A watch mainspring is wound through a toothed wheel, and this part stops the wheel from running back. Datum: the part's pivot axis and the floor of its bay; all in mm.

- Wheel centre at (2.88, 0.83). 29 teeth, 5.85 across the tips and 5.05 across the roots, from height 0.33 to 0.63. Winding turns it clockwise; the spring pulls it back with up to 3 N·mm.
- The pivot hole is 0.5 across, in a floor 0.5 thick.
- The bay is 1.55 wide along a line through (-0.08, 1.30), (0.19, -0.10) and (1.15, -0.68). It runs partly under the wheel. The part must swing clear of the teeth inside it.
- A 0.2 wire spring presses toward -y near (1.2, -0.6), with 0.08 to 0.18 N.
- It rides over 29 teeth at each turn of the wheel, lightly oiled.
- 20,000 a year.

At the wheel's pitch radius of 2.76 mm the spring pulls with 3/2.76 = 1.1 N. The beak's tip stands at (0.24, 1.11), almost straight above the pivot, so this force runs down the click's length. It passes up to 0.12 mm beside the pivot, which turns the beak further into the teeth, and the load helps to keep it locked. The tip reaches 0.27 mm below the tooth tips.

Only the beak has the full height of 0.63 mm, level with the wheel's top. The rest is 0.275 mm high and passes under the wheel with 0.05 mm to spare. A tail at the other end gives the wire spring its lever.

The pivot is in one piece with the body, 0.46 mm across and 0.45 mm long, so it stays within the floor.

Stainless 420, hardened, resists the wear of the teeth. Outline and beak are milled on the end of a bar; the lathe then turns the pivot and parts the click off.

The model, in CadQuery:

```python
"""Click."""

import cadquery as cq

PLAY = 0.04
SHAKE = 0.025
RIM = 4.5
WINDING_Z = 3.83
RECESS_Z = 3.8
CLICK_Z = 3.5
WINDING_T = 0.3
CLICK_PIVOT_D = 0.5
CLICK_PIVOT_L = 0.45
CLICK_EDGE = [(0.24, 1.11), (-0.3, 1.17), (-0.6, 0.4), (-0.35, -0.55), (0.5, -0.95), (1.2, -0.92), (1.3, -0.66), (0.5, -0.36)]
CLICK_ROUNDS = [0.02, 0.1, 1, 0.8, 1, 0.1, 0.1, 0.45]
BEAK = [CLICK_EDGE[0], CLICK_EDGE[1], (-0.54, 0.55), (-0.11, 0.62), (0.21, 1.01)]
CLICK_BAY_W = 1.55


def rounded(points, radii):
    outline = cq.Sketch().polygon([*points, points[0]])
    for point, r in zip(points, radii):
        outline = outline.reset().vertices(cq.selectors.NearestToPointSelector((*point, 0))).fillet(r)
    return outline.reset()


# all but the beak passes under the ratchet wheel
wheel_space = (
    cq.Workplane("XY", origin=(0, 0, RECESS_Z - CLICK_Z - SHAKE))
    .circle(CLICK_BAY_W)
    .polyline(BEAK)
    .close()
    .extrude(RIM)
)
pivot = cq.Workplane("XY").circle((CLICK_PIVOT_D - PLAY) / 2).extrude(-CLICK_PIVOT_L)

click = (
    cq.Workplane("XY")
    .placeSketch(rounded(CLICK_EDGE, CLICK_ROUNDS))
    .extrude(WINDING_Z + WINDING_T - CLICK_Z)
    .cut(wheel_space)
    .union(pivot)
)

result = click
```
